Users must be able to take a small gripper off a robot and put it back in the same place, by two screws. This plate stays on the robot. Positions are from the tool axis; x is the gripper's closing direction.

- Robot side: ISO 9409-1-50-4-M6, with four M6 on Ø50 at 45° to x, recess Ø31.5 × 6, and a Ø6 dowel hole on Ø50 at −x.
- Gripper side: a flat bracket covers x ±20, y −12 to 26, and lies against the plate. It brings two M5 screws at x ±6.5, y 20.5, which reach 8 into the plate, and two Ø3 dowels at x ±9, y −6, standing out 3.
- Gripper and blank about 1 kg, centred some 70 below.
- Plate no larger than Ø70 and 15 thick.
- Coolant mist; 1,000 a year.

The bracket lies over two of the M6 screws, so their heads have to disappear. They sit in counterbores 7 deep, 1 mm below the face. With 6 mm of metal left under the heads, the plate is 13 mm thick. The same 13 mm are thread for the M5 screws, which get undone often; they fill 8 mm of it, 1.6 times their diameter.

The plate is Ø63, like the robot's face, with a 3 mm spigot of Ø31.46 that centres it in the recess. A Ø6 dowel pressed into the plate sets its angle. The gripper's two dowels slip into Ø3.02 holes, so it comes back to the same place.

Loads are small. At 3 g, 1 kg gives 30 × 0.07 = 2.1 N m. Tipping over the bracket's edge, 5.5 mm from the two M5 screws, it pulls them with about 380 N together. 6061-T6 is plenty. It is turned with its spigot and drilled from both sides.

CAD program (build123d, mm):

```python
"""Gripper adapter."""

from math import radians, tan
from typing import NamedTuple
from build123d import *

PILOT_PLAY = 0.04
DOWEL_PLAY = 0.02
PITCH = {2: 0.4, 2.5: 0.45, 3: 0.5, 4: 0.7, 5: 0.8, 6: 1, 8: 1.25, 10: 0.75, 16: 1, 17: 1}  # from M10 up they are fine panel threads
CLEARANCE = {2: 2.3, 2.5: 2.8, 3: 3.4, 4: 4.5, 5: 5.5, 6: 6.6, 8: 9}
COUNTERBORE = {2: 4.1, 3: 6.5, 4: 7.5, 6: 10.5}
TOOL_RECESS_D = 31.5
TOOL_PCD = 50
TOOL_DOWEL = 6
ADAPTER_D, ADAPTER_T, ADAPTER_PILOT = 63, 13, 3
EAR_SCREW_X = 6.5
EAR_SCREW_Y = 20.5
TIE_SCREW_X = 9
TIE_SCREW_Y = 6
FLIP = Rot(180, 0, 0)


def broken(points):
    """The corners of an outline; a third number breaks that corner by so much."""
    corners = []
    for before, point, after in zip(points[-1:] + points[:-1], points, points[1:] + points[:1]):
        here = Vector(point[:2])
        ends = [here + (Vector(other[:2]) - here).normalized() * point[2] for other in (before, after)] if len(point) > 2 else [here]
        corners += [(end.X, end.Y) for end in ends]
    return corners


def outline(points, plane=Plane.XZ):
    """A face through points; on XZ they are the (radius, z) of a turned section."""
    return plane * Face(Wire.make_polygon(broken(list(points))))


def circle_of(radius, count, z, start=0, down=False):
    """Places round the axis, looking up or down it."""
    return [Rot(0, 0, start + 360 * k / count) * Pos(radius, 0, z) * (FLIP if down else Rot()) for k in range(count)]


def facing(way, *points):
    return [Location(Plane(point, z_dir=way)) for point in points]


class Holes(NamedTuple):
    """Like holes. Each place lies in a mouth and looks out of it."""

    at: list
    d: float
    depth: float
    kind: str = "drilled"  # or tapped, reamed, bottomed (reamed down to the drill's point), flat
    blind: bool = False
    seat: float = 0  # across the counterbore, or the countersink if there is no sink
    sink: float = 0

    @property
    def drill(self):
        return {"tapped": self.d - PITCH.get(self.d, 0), "reamed": round(self.d - 0.2, 1), "bottomed": round(self.d - 0.2, 1)}.get(self.kind, self.d)

    @property
    def drilled(self):
        return self.depth + {"tapped": 2 * PITCH.get(self.d, 0), "reamed": 0.7}.get(self.kind, 0)

    @property
    def seats(self):
        return [place * Pos(0, 0, -self.sink) for place in self.at]


def drill(*sets):
    """Cuts sets of holes from the piece that is being built."""
    for h in sets:
        r, core = h.d / 2, h.drill / 2
        if h.sink:
            mouth = [(h.seat / 2, 0.2), (h.seat / 2, -h.sink), (r, -h.sink)]
        elif h.seat:
            mouth = [(h.seat / 2 + 0.2, 0.2), (r, r - h.seat / 2)]
        else:
            mouth = [(r, 0.2)]
        if not h.blind:
            floor = [(r, -h.depth - 0.2), (0, -h.depth - 0.2)]
        elif h.kind == "flat":
            floor = [(r, -h.depth), (0, -h.depth)]
        else:
            floor = [*dict.fromkeys([(r, -h.depth), (core, -h.depth), (core, -h.drilled)]), (0, -h.drilled - core * tan(radians(20)))]
        with Locations(*h.at):
            add(Solid.revolve(outline([(0, 0.2), *mouth, *floor]), 360, Axis.Z), mode=Mode.SUBTRACT)


def turned(section, *holes):
    with BuildPart() as piece:
        revolve(outline(section), Axis.Z)
        drill(*holes)
    return piece.part


def tie_places(z, side=1, down=False):
    """Two places side by side, on +y (side 1) or -y (side -1); the bracket's dowels are on -y."""
    return [Pos(x, side * TIE_SCREW_Y, z) * (FLIP if down else Rot()) for x in (-TIE_SCREW_X, TIE_SCREW_X)]


def tie_dowels(z, down=False):
    return Holes(tie_places(z, -1, down), 3 + DOWEL_PLAY * down, 3 + 0.5 * down, "reamed", True)


def ear_places(z):
    return facing((0, 0, -1), (-EAR_SCREW_X, EAR_SCREW_Y, z), (EAR_SCREW_X, EAR_SCREW_Y, z))


def adapter_section():
    pilot = (TOOL_RECESS_D - PILOT_PLAY) / 2
    return [(0, -ADAPTER_T), (ADAPTER_D / 2, -ADAPTER_T, 0.5), (ADAPTER_D / 2, 0, 0.5), (pilot, 0), (pilot, ADAPTER_PILOT, 0.5), (0, ADAPTER_PILOT)]


def adapter_holes():
    return [Holes(circle_of(TOOL_PCD / 2, 4, -ADAPTER_T, 45, True), CLEARANCE[6], ADAPTER_T, seat=COUNTERBORE[6], sink=7),
            Holes(ear_places(-ADAPTER_T), 5, ADAPTER_T, "tapped"),
            Holes(circle_of(TOOL_PCD / 2, 1, 0, 180), TOOL_DOWEL, TOOL_DOWEL, "reamed", True), tie_dowels(-ADAPTER_T, True)]


result = turned(adapter_section(), *adapter_holes())
```
